The left neutral terminal bar of a panelboard sits beside the feeder lugs, overhanging an earthed rail. This part carries it. In mm: x left from the panel's middle, y up from the breaker stack's end, z from the rail's top.

- Rail: flat from x 88 to 117.5; 10-32 screws at x 96, y 82, 142 and 174.
- A base fills x 0 to 90; its ear, 2.5 high, reaches x 104 at y 98 to 114.
- An earthed bracket stands on the rail at x 97 to 115.5, its top reaching in to x 78, and ends at y 27.
- Copper strap, 19 x 3: comes in at y 52.5, underside at z 14, held by 4.2 screws at x 104.5 and 153, tips at z 4.
- Neutral lug, 20 wide, on the strap at x 120, y 43 to 84. Screen its foot. An ear of the strap, 18 wide, runs on under it to y 81. At y 52.5 its bolt and a nut 11.1 across hang below the strap, down to z 8.3.
- Terminal bar, 11 wide: x 142, y 31.5 to 217.5, underside at z 17. A 4.2 screw holds it at y 196.5, and a 10-32 screw at y 52.5, which hangs below the strap with a nut 8.7 across, down to z 11.
- A screwdriver pushes on the bar with 50 N.
- Live screw tips stay insulated from the rail.
- A cover lies at z 94.
- Flame-retardant; 4,000 a year.

The terminal bar hangs 24.5 mm outside the rail's flat top, so a push on it tries to tip the support. The rail screws act 21.5 mm inside that edge: 50 x 24.5 / 21.5 = 57 N in all, on three screws. Each screw has an ear with two gussets, which carry the load into the upright wall.

The part is a ribbed tray, moulded in flame-retardant PBT with 30% glass. Ribs 14 mm high carry the strap, and ribs 17 mm high the terminal bar. The strap's screws go into bosses with 2.5 mm of plastic left under the holes, so their live tips are shut off from the rail. The lug's bolt and the terminal bar's 10-32 screw end 5.8 and 8.5 mm above the tray's closed floor.

Two cheeks, 30 mm high and 20.4 mm apart, screen the lowest 13 mm of the lug. They are notched where the strap passes.

A wall 66 mm high closes the lower end. At the upper end an L-shaped post reaches 93.8 mm, just under the cover. The post is 4.3 mm thick at its root, because 1 degree of draft on each face leaves only 1 mm at the top.

The part in FreeCAD (millimetres):

```python
"""Left neutral support."""

import math
import FreeCAD as App
import Part
from FreeCAD import Vector

CLEAR_10 = 5.4
PILOT = 3.3
DRAFT = 1
FINE_DRAFT = 0.6
TALL_ROOT_R = 0.9
TRIM_T = 2
BOX_W = 508
BOX_D = 146
BOX_T = 1.5
CLIP_T = 0.6
BACK_Z = -TRIM_T - CLIP_T - BOX_D
FRONT_T = 1.5
FRONT_Z = -32
RAIL_H = 18
RAIL_Z = BACK_Z + BOX_T + RAIL_H
BRACKET_H = FRONT_Z - FRONT_T - RAIL_Z
BAR_T = 3
BAR_PLAY = 0.2
LUG_W = 20
STRAP_AT = 52.5
STRAP_W = 19
STRAP_LOW = 14
STRAP_PLAY = 0.8
STRAP_SCREW_XS = (104.5, 153)  # each end is screwed down on both sides of its lug and terminal bar
NEUTRAL_X, NEUTRAL_LUG_X, NEUTRAL_Z = 142, -120, STRAP_LOW + BAR_T
WAY = 8
BAR_FIX = 9 * WAY
NEUTRAL_AT = STRAP_AT + BAR_FIX
BASE_HALF = 90
FLOOR = 2.5
WALL = 2
RIB = 1.8
TALL_WALL = 3.4
BASE_EAR = (14, 8, 2)
BASE_SCREW_X = BASE_HALF + 6
BOSS_D = 8.8
SUPPORT_OUT, SUPPORT_YS, SUPPORT_SCREWS = 162, (28, 186, 222), (82, 142, 174)
SUPPORT_H, CHEEK_T, CHEEK_H, SUPPORT_RIBS, GUSSET = 66, 2.8, 30, (96, 130, 162), (14, 18)
SUPPORT_POST_T, SUPPORT_POST_H = 4.3, BRACKET_H - FRONT_T - 0.3  # reaches up under the top cover


def lean(height, draft=DRAFT):
    return height * math.tan(math.radians(draft))


def oblong(x0, x1, y0, y1, r, inset, z):
    """The outline of a rounded rectangle, moved inward by the inset."""
    corners = ((x1 - r, y1 - r, 0), (x0 + r, y1 - r, 90), (x0 + r, y0 + r, 180), (x1 - r, y0 + r, 270))
    arcs = [Part.ArcOfCircle(Part.Circle(Vector(x, y, z), Vector(0, 0, 1), r - inset),
                             math.radians(a), math.radians(a + 90)) for x, y, a in corners]
    edges = []
    for i, arc in enumerate(arcs):
        edges.append(arc.toShape())
        edges.append(Part.makeLine(arc.EndPoint, arcs[(i + 1) % 4].StartPoint))
    return Part.Wire(edges)


def ear(x0, x1, y0, y1, r, top):
    return Part.makeLoft([oblong(x0, x1, y0, y1, r, 0, 0), oblong(x0, x1, y0, y1, r, lean(top), top)], True, True)


def disc(d, x, y, z0, z1, draft=DRAFT):
    """A moulded boss or pocket that has the diameter d at z0 and narrows toward z1."""
    return Part.makeCone(d / 2, d / 2 - lean(z1 - z0, draft), z1 - z0, Vector(x, y, z0))


def cored(d, places, z0, z1):
    """Moulded holes that have the diameter d at z0 and widen toward z1."""
    return [disc(d, x, y, z0, z1, -FINE_DRAFT) for x, y in places]


def wall(x0, x1, y0, y1, top):
    i = lean(top)
    wedge = Part.makeWedge(x0, 0, -y1, -y1 + i, x0 + i, x1, top, -y0, -y0 - i, x1 - i)
    return wedge.rotated(Vector(0, 0, 0), Vector(1, 0, 0), 90)


def rib_across(y, x0, x1, top, t=RIB):
    return wall(x0, x1, y - t / 2, y + t / 2, top)


def rib_along(x, y0, y1, top, t=RIB):
    return wall(x - t / 2, x + t / 2, y0, y1, top)


def inside_corners(solid):
    """The edges along which walls, ribs and bosses meet each other or the floor."""
    corners = []
    for edge in solid.Edges:
        middle = edge.valueAt((edge.FirstParameter + edge.LastParameter) / 2)
        n = [face.normalAt(*face.Surface.parameter(middle)) for face in solid.ancestorsOfType(edge, Part.Face)]
        if n[0].dot(n[-1]) < 0.9 and solid.isInside(middle + (n[0] - n[-1]) * 0.05, 1e-6, True):
            corners.append(edge)
    return corners


def strap_notch(width, floor, top):
    half = width / 2 + STRAP_PLAY
    wide = half + lean(top - floor)
    points = [Vector(-BOX_W / 2, STRAP_AT + y, z)
              for y, z in ((half, floor), (wide, top), (-wide, top), (-half, floor), (half, floor))]
    return Part.Face(Part.makePolygon(points)).extrude(Vector(BOX_W, 0, 0))


def make_right_neutral_support():
    """Ribbed tray that holds a neutral bar and the strap's end clear of the rail; two cheeks screen the neutral lug. Origin: the panel's middle, at the breaker stack's end, on the rail's top. X runs to the right, so the left support, its mirror image, lies at negative X."""
    (y0, y1, y2), (_, ear_half, ear_r), t = SUPPORT_YS, BASE_EAR, CHEEK_T
    inner, outer = (s * (LUG_W / 2 + BAR_PLAY) - NEUTRAL_LUG_X for s in (-1, 1))
    back, boss, strap_bosses = inner - t, [(NEUTRAL_X, NEUTRAL_AT + BAR_FIX)], [(x, STRAP_AT) for x in STRAP_SCREW_XS]
    sleepers = [STRAP_AT + s * (STRAP_W / 2 - RIB) for s in (-1, 1)]

    support = wall(back, SUPPORT_OUT, y0, y1, FLOOR).multiFuse([
        wall(outer, SUPPORT_OUT, y0, y2, FLOOR),
        wall(back, inner, y0, y1, CHEEK_H),
        wall(outer, outer + t, y0, y2, CHEEK_H),
        wall(SUPPORT_OUT - WALL, SUPPORT_OUT, y0, y2, NEUTRAL_Z),
    ]).removeSplitter()
    support = support.cut(strap_notch(STRAP_W, STRAP_LOW, CHEEK_H))

    # each boss is turned so that its seam lies inside the cheek or rib that it joins
    parts = [disc(BOSS_D, x, y, 0, STRAP_LOW).rotated(Vector(x, y, 0), Vector(0, 0, 1), turn)
             for (x, y), turn in zip(strap_bosses, (0, 90))]
    parts += [
        wall(back, SUPPORT_OUT, y0, y0 + TALL_WALL, SUPPORT_H),
        wall(outer, SUPPORT_OUT, y2 - SUPPORT_POST_T, y2, SUPPORT_POST_H),
        wall(outer, outer + SUPPORT_POST_T, y1, y2, SUPPORT_POST_H),
    ]
    for y in SUPPORT_RIBS:
        parts.append(rib_across(y, back + WALL / 2, SUPPORT_OUT - WALL / 2, NEUTRAL_Z))
    for y in sleepers:
        parts.append(rib_across(y, back + WALL / 2, SUPPORT_OUT - WALL / 2, STRAP_LOW))
    parts.append(rib_along(STRAP_SCREW_XS[1], sleepers[0], sleepers[1], STRAP_LOW))
    parts.append(rib_along(-NEUTRAL_LUG_X, sleepers[1], SUPPORT_RIBS[0], STRAP_LOW))
    for y in SUPPORT_SCREWS:
        parts.append(ear(BASE_HALF + BAR_PLAY, inner, y - ear_half - WALL, y + ear_half + WALL, ear_r, FLOOR))
    parts.append(disc(BOSS_D, boss[0][0], boss[0][1], FLOOR, NEUTRAL_Z))
    parts.append(rib_across(boss[0][1], outer + WALL / 2, SUPPORT_OUT - WALL / 2, NEUTRAL_Z))
    for y in [y + s * (ear_half - RIB / 2) for y in SUPPORT_SCREWS for s in (-1, 1)]:
        gusset = rib_across(y, back - GUSSET[0], back + WALL / 2, GUSSET[1])
        top_edges = [e for e in gusset.Edges if e.CenterOfMass.z > GUSSET[1] - 0.01]
        parts.append(gusset.makeChamfer(GUSSET[0], [min(top_edges, key=lambda e: e.CenterOfMass.x)]))
    support = support.multiFuse(parts).removeSplitter().Solids[0]

    support = support.makeFillet(TALL_ROOT_R, inside_corners(support))
    holes = cored(PILOT, boss + strap_bosses, FLOOR, NEUTRAL_Z)
    holes += cored(CLEAR_10, [(BASE_SCREW_X, y) for y in SUPPORT_SCREWS], 0, FLOOR)
    return support.cut(holes)


right = make_right_neutral_support()
result = right.mirror(Vector(0, 0, 0), Vector(1, 0, 0))
Part.show(result)
```
